With the robot's cover off, nobody may touch 230 V behind the connector panel. Please design the guard; we need 150 a year.

Take x from the panel's centre line (seen from the front), z from the floor, and depth back from the panel's front face. The panel is 1.5 mm thick.

Inside go the inlet (x -42.5 to -20.5, z 38.5 to 82.5, 22 deep), the switch (x -15 to -4, z 42 to 82, 16 deep) and the fuse holder (centre -32, 95; nut 16 across flats; 24 deep). Their wires bend back to 33 deep. Three wires of 2.5 mm leave upward.

Outside stay a hose barb (-9.5, 91; nut 8 across flats), sockets from x 1.2, a panel screw (-20, 33.5; washer 6) and an earth stud (-32, 109.5; washer 8).

The frame lies outside x -47.5 and below z 29.5. Its rear face is 6.5 deep, with M3 threads at (-6, 25) and (-50.5, 97).

The hood must enclose live parts and dodge its neighbours, so it is an L-shaped box. The step at x -19, z 84.5 leaves the hose barb outside. The lower edge at z 36.8 clears the panel screw's washer by 0.3 mm, and the top at 105 clears the earth washer by 0.5.

That top is tight inside: its wall is 8.4 mm above the fuse holder's centre, and the corners of the nut reach 9.2. A plain wall wouldn't seat over a nut with a corner up, by 0.8 mm, and the earth washer keeps the top from rising. So the wall has a notch over the nut, 10 mm wide and open toward the panel, and the nut may stop at any angle. The notch goes right through, since a recess would leave less than 0.8 mm of wall. It ends at a depth of 5, which clears the 3 mm thick nut by 0.5. An opening of 10 × 3.5 mm is too small for a finger, and the plastic nut lies right behind it.

I print it in flame-retardant ABS, since a mould wouldn't pay at 150 a year. It lies on its back, so the 1.6 mm floor is on the bed and the walls rise without support. The two lugs start from the bed as well, which makes them 28.5 mm tall. M3 × 35 screws pass through them and keep 6.5 mm of thread in the frame.

The box ends at a depth of 35 outside and 33.4 inside, just enough for the wires' bends. Its open side lies on the back of the panel. The wires leave through three separate 3.2 mm holes in the top wall, too small for a finger.

The model, in build123d:

```python
"""Mains hood. Its x is the brief's x, its y the brief's z; its z points forward from the panel's front face, so depths are negative."""

from build123d import *

CLEAR = {2.5: 2.9, 3: 3.4, 4: 4.5, 5: 5.5, 6: 6.6}
POST_T = 10
POST_WALL = 3.5
PANEL_T = 1.5
HOOD_X, HOOD_Z, HOOD_DEPTH, HOOD_WALL, HOOD_LUG = (-45, -19, -1.5), (36.8, 84.5, 105), 35, 1.6, 7
HOOD_SCREWS = [(-6, 25), (-50.5, 97)]
HOOD_WAYS, HOOD_WAY_D = {"live": (-23, 22), "neutral": (-41, 28), "earth": (-41, 20)}, 3.2  # x and depth
HOOD_NOTCH_X, HOOD_NOTCH_W, HOOD_NOTCH_DEPTH = -32, 10, 5  # clears the corners of the fuse holder's nut
UNDER = (Align.CENTER, Align.CENTER, Align.MAX)


def below(points, z):
    """Places on a face that looks down."""
    return [Pos(x, y, z) * Rot(180, 0, 0) for x, y in points]


def drilled(places, d, depth):
    with Locations(*places):
        Cylinder(d / 2, depth, align=UNDER, mode=Mode.SUBTRACT)


def slab(sketch, z0, z1, mode=Mode.ADD):
    extrude(Pos(0, 0, z0) * sketch, z1 - z0, dir=(0, 0, 1), mode=mode)


# It lies on the back of the panel, and its lugs on the frame's rear face
(left, step, right), (low, middle, high) = HOOD_X, HOOD_Z
with BuildSketch() as outside:
    Polygon((left, low), (right, low), (right, middle), (step, middle), (step, high), (left, high), align=None)
    fillet(outside.vertices(), 2)
with BuildSketch() as inside:
    offset(outside.sketch, -HOOD_WALL)
with BuildSketch() as lugs:
    for (x, z), root in zip(HOOD_SCREWS, ((HOOD_SCREWS[0][0], low), (left, HOOD_SCREWS[1][1]))):
        SlotCenterPoint(((x + root[0]) / 2, (z + root[1]) / 2), (x, z), HOOD_LUG)
with BuildSketch() as notch:  # right through the top wall
    with Locations((HOOD_NOTCH_X, high)):
        Rectangle(HOOD_NOTCH_W, 2 * HOOD_WALL + 1)
with BuildPart() as hood:
    slab(outside.sketch, -HOOD_DEPTH, -PANEL_T)
    slab(lugs.sketch, -HOOD_DEPTH, POST_WALL - POST_T)
    slab(inside.sketch, HOOD_WALL - HOOD_DEPTH, 0, Mode.SUBTRACT)
    slab(notch.sketch, -HOOD_NOTCH_DEPTH, 0, Mode.SUBTRACT)
    drilled(below(HOOD_SCREWS, -HOOD_DEPTH), CLEAR[3], HOOD_DEPTH)
    drilled([Pos(x, high, -depth) * Rot(-90, 0, 0) for x, depth in HOOD_WAYS.values()], HOOD_WAY_D, HOOD_WALL + 0.5)

result = hood.part
```
